A 175 g desktop robot stands on two narrow legs and could tip forward when pushed. Design the piece that stops it, one on the outside of each leg; 20,000 a year, left and right the same.

The leg offers two pins, one 16 mm above the other. Take the lower as datum; the desk is 3.9 mm below it. The pins are 4.8 mm across with ribs to 4.93. Their 6.0 mm collars reach 0.7 mm into your piece, and their lips open to 5.5 mm from 7.0 mm past its inner face.

Support must reach at least 30 mm ahead of the datum, but nothing may pass 40 mm. In a forward tip the whole weight, 1.7 N, can land on one toe. Children add block pieces to it at 8.0 mm pitch, with the same pins from either side. It must not lift the leg off the desk.

An L follows from the two pins and the reach: three holes up the leg and five forward, sharing the corner hole. The last hole is 32 mm ahead and the rounded toe ends at 35.7 mm.

The arms are 7.4 mm wide, so the sole hangs 0.2 mm above the desk. The leg carries the robot, and the toe touches only when it tips.

With 1.7 N at 32 mm, the two pins 16 mm apart each see 3.4 N sideways, about 3.5 N with their share of the weight. In the forward arm, the first hole past the corner sees 1.7 x 24 = 41 N mm on a section modulus of about 46 mm³: 0.9 MPa. ABS is ample, injection moulded.

Thickness is 7.8 mm, with counterbores 6.2 x 0.8 mm on both faces for collar and lips. That also lets one shape serve both legs. The mould parts at half thickness. The inner corner has a 1 mm radius, and the outer edges 0.25 mm.

CAD program (CadQuery, mm):

```python
"""Foot. The origin is on the lower pin's axis at half thickness; x points forward, y up and z along the pins."""

import cadquery as cq

PITCH = 8
THICK = 7.8  # along a hole
WIDE = 7.4
HOLE, HOLE_WAIST = 4.9, 4.84  # at the mouths, and in the middle where the core pins meet
SINK, SINK_DEEP = 6.2, 0.8  # counterbore for collars and lips
DRAFT = 0.6
EDGE = 0.25
FOOT_LONG, FOOT_HIGH = 5, 3


def pin_hole(length=THICK, waist=HOLE_WAIST):
    """A pin hole along z, counterbored at both ends."""
    floor = length / 2 - SINK_DEEP
    half = [(HOLE / 2, floor), (SINK / 2, floor), (SINK / 2 + 0.02, length / 2), (0, length / 2)]
    return (
        cq.Workplane("XZ")
        .polyline([(r, -z) for r, z in reversed(half)] + [(waist / 2, 0)] + half)
        .close()
        .revolve(360, (0, 0, 0), (0, 1, 0))
    )


def drafted(outline, thick, edge=EDGE):
    """A slab about z = 0 that draws from its middle plane."""
    slab = outline.extrude(thick / 2, taper=DRAFT)
    if edge:
        slab = slab.faces(">Z").edges().fillet(edge)
    return slab.mirror("XY", union=True)


r = WIDE / 2
toe = (FOOT_LONG - 1) * PITCH
top = (FOOT_HIGH - 1) * PITCH
outline = (
    cq.Workplane("XY")
    .moveTo(0, -r)
    .lineTo(toe, -r)
    .tangentArcPoint((toe, r), relative=False)
    .lineTo(r + 1, r)
    .tangentArcPoint((r, r + 1), relative=False)
    .lineTo(r, top)
    .tangentArcPoint((-r, top), relative=False)
    .lineTo(-r, 0)
    .tangentArcPoint((0, -r), relative=False)
    .close()
)

foot = drafted(outline, THICK)
hole = pin_hole()
for x, y in [(k * PITCH, 0) for k in range(FOOT_LONG)] + [(0, k * PITCH) for k in range(1, FOOT_HIGH)]:
    foot = foot.cut(hole.translate((x, y, 0)))

result = foot
```
